- Link between the shoulder and elbow housings of a robot arm with 1300 mm reach; 800 a year.
- Datum: the shoulder housing's end face. The elbow housing's end face lies 460.1 mm away on the same axis, within 0.03 mm.
- The shoulder housing offers a 116 H7 socket, 13.5 mm deep, with twelve radial M5 screws 6.2 mm inside its face, the first at 15°. Flush outside diameter: 134 mm.
- The elbow housing offers a 94 H7 socket, 11.5 mm deep, with twelve M4 screws 5.2 mm inside, at the same angles. Flush outside diameter: 109 mm.
- Each socket has a slot at 0° for a 4 mm pin, level with the screws.
- Bending at the shoulder end: 353 N m at peak. 12 kg at full reach must bend the arm little.
- Three leads, up to 4.5 mm thick, pass inside with their plugs.
- People may touch it.

Stiffness governs. A straight 109 mm waist with a 4 mm wall sees only 353,000 / 33,400 = 11 MPa, even with the full end moment on it. Over the last 150 mm it flares to 134 mm, where the moment is greatest and the shoulder housing is wider.

A solid bar would weigh 18 kg, nearly all of it chips, so I cast A356 in a gravity die with a sand core. The even wall thickens into spigots of about 8 mm, which give the radial screws their thread. The bores stay open at 100 and 78 mm for the plugs.

Both spigots and their shoulders set the arm's accuracy. They are finished in one holding, between centres that bear on a 1.5 mm chamfer in each bore. The spigots are 0.04 mm under their sockets. At 0° each has a reamed hole, 5 mm deep, for the pin.

The model, in FreeCAD:

```python
"""Upper arm tube."""

import FreeCAD as App
import Part
from FreeCAD import Vector
from math import asin, cos, radians, sin

UPPER_ARM = 636.1  # the shoulder joint's axis to the elbow joint's
SLIP = 0.02  # a side: spigots and bonded seats
PRESS = 0.01  # a side
LEAD_IN = 0.5


class SEAM_PIN:
    d, depth = 4, 5


HEAD_SUNK = 0.3


class ROOT_SEAM:
    r, width, spigot, screw, count, pin = 67, 13, 58, 5, 12, SEAM_PIN


class TOP_SEAM:
    r, width, spigot, screw, count, pin = 54.5, 11, 47, 4, 12, SEAM_PIN


class SHOULDER_NECK:
    reach = 98


class ELBOW_NECK:
    reach = 78


class UPPER_TUBE:
    length = UPPER_ARM - SHOULDER_NECK.reach - ELBOW_NECK.reach
    ends = (ROOT_SEAM, TOP_SEAM)
    wall = 4
    waist = TOP_SEAM.r
    flares = (150, 0)


SPIGOT_WALL = 8
CENTRE = 1.5  # chamfer in each end of a tube, for the centres that it is finished between


def polar(r, angle):
    return r * cos(radians(angle)), r * sin(radians(angle))


def steps(count, half=False):
    return [360 * (k + 0.5 * half) / count for k in range(count)]


def bore(d, depth, mouth, out):
    return Part.makeCylinder(d / 2, depth, mouth, -out)


def reamed(d, depth, mouth, out):
    return [bore(d, depth, mouth, out), bore(d - 0.2, depth + 0.6, mouth, out)]


def spigot(seam):
    """From the spigot's bore, round its end, to its shoulder."""
    r, inside = seam.spigot - SLIP, seam.spigot - SPIGOT_WALL
    return [(inside, CENTRE - seam.width), (inside + CENTRE, -seam.width),
            (r - LEAD_IN, -seam.width), (r, LEAD_IN - seam.width), (r, 0)]


def lines(points):
    return Part.makePolygon([Vector(r, 0, z) for r, z in points]).Edges


def flare_arc(waist, end):
    """An arc that leaves the straight waist along the axis and widens to end."""
    wider, along = end[0] - waist[0], waist[1] - end[1]
    radius = (wider ** 2 + along ** 2) / (2 * wider)
    half = asin(along / radius) / 2
    middle = Vector(waist[0] + radius * (1 - cos(half)), 0, waist[1] - radius * sin(half))
    return Part.Arc(Vector(waist[0], 0, waist[1]), middle, Vector(end[0], 0, end[1])).toShape()


def tube_body(tube):
    """The turned tube: an even wall that thickens into the spigots."""
    first, last = tube.ends
    flare, short = tube.flares[0], 28  # the even wall stops short of both ends
    inside = tube.waist - tube.wall
    outer_waist, outer_end = (tube.waist, flare), (first.r, 0)
    inner_waist = (inside, flare)
    inner_end = (inside + (first.r - tube.waist) * (1 - short / flare) ** 2, short)

    top = [(r, tube.length - z) for r, z in reversed(spigot(last))]
    upper = [outer_waist, (tube.waist, tube.length), *top,
             (last.spigot - SPIGOT_WALL, tube.length - 3), (inside, tube.length - short), inner_waist]
    lower = [inner_end, (first.spigot - SPIGOT_WALL, 3), *spigot(first), outer_end]

    section = Part.Wire([*lines(upper), flare_arc(inner_waist, inner_end),
                         *lines(lower), flare_arc(outer_waist, outer_end)])
    return Part.Face(section).revolve(Vector(0, 0, 0), Vector(0, 0, 1), 360)


tube = UPPER_TUBE

holes = []
for seam, end, inward in zip(tube.ends, (0, tube.length), (1, -1)):
    z = end + inward * (HEAD_SUNK - seam.width / 2)
    for a in steps(seam.count, half=True):
        holes.append(bore(seam.screw, SPIGOT_WALL + 1, Vector(*polar(seam.spigot, a), z), Vector(*polar(1, a), 0)))
    holes += reamed(seam.pin.d - 2 * PRESS, seam.pin.depth, Vector(seam.spigot, 0, z), Vector(1, 0, 0))

result = tube_body(tube).cut(holes)
Part.show(result)
```
